At the end of a drone's arm, a motor mount sits on top of the tube. The part wanted here holds it down from below.

Measured from the tube's axis, and along it from the middle of the mount's saddle:
- The tube is 27 mm in diameter.
- The saddle is 24 mm long and 44 mm wide. Its flat underside is 0.4 mm above the axis, with four M3 threads at 6 mm along and 18 mm across, to each side.
- The motor's axis is 29 mm further out. It lifts with up to 85 N and twists about the vertical with 2.4 N m.
- A cover's floor lies 20 mm below the axis.
- Screws must be reached from below.

Spray drifts into the cover. The maker needs 2,400 a year.

The lift acts 29 mm beyond the saddle's middle, so it tips the mount. Over screw rows 12 mm apart, the outer row takes 85/2 + 85 x 29/12 = 248 N, or 124 N a screw. That is little for M3, so the part can be thin.

It is a strap with two ears, the same along its whole length: extruded in 6061, sawn to the saddle's 24 mm, drilled, tumbled and anodised. The strap is 2 mm thick round the tube and reaches 15.5 mm below the axis, clear of the cover.

The ears are 4.6 mm thick and end 0.4 mm below the axis. That leaves 0.8 mm to the saddle, so the screws grip the tube before the faces meet. At the ears' underside the strap has curved in to 14.7 mm from the middle, so a 5.5 mm screw head on the 18 mm line clears it by about 0.6 mm.

CAD program (CadQuery, mm):

```python
"""Mount clamp."""

import cadquery as cq

CLAMP_GAP = 0.8
OUTER_D = 27
SADDLE_L = 24
SADDLE_W = 44
SADDLE_SCREWS = (6, 18)
EAR_T = 5


def corners(x, y):
    return [(x, y), (-x, y), (-x, -y), (x, -y)]


ears = (
    cq.Workplane("XY")
    .box(SADDLE_L, SADDLE_W, EAR_T - CLAMP_GAP / 2)
    .edges("|X")
    .fillet(0.8)
    .translate((0, 0, -(CLAMP_GAP / 2 + EAR_T) / 2))
)

upper_half = cq.Workplane("XY", origin=(0, 0, -CLAMP_GAP / 2)).box(
    2 * SADDLE_L, SADDLE_W, OUTER_D, centered=(True, True, False)
)

bore = cq.Workplane("YZ").circle(OUTER_D / 2).extrude(SADDLE_L, both=True)

clamp = (
    cq.Workplane("YZ")
    .circle(OUTER_D / 2 + 2)
    .extrude(SADDLE_L / 2, both=True)
    .cut(upper_half)
    .union(ears)
    .cut(bore)
    .copyWorkplane(cq.Workplane("XY"))
    .pushPoints(corners(*SADDLE_SCREWS))
    .hole(3.4)
)

result = clamp
```
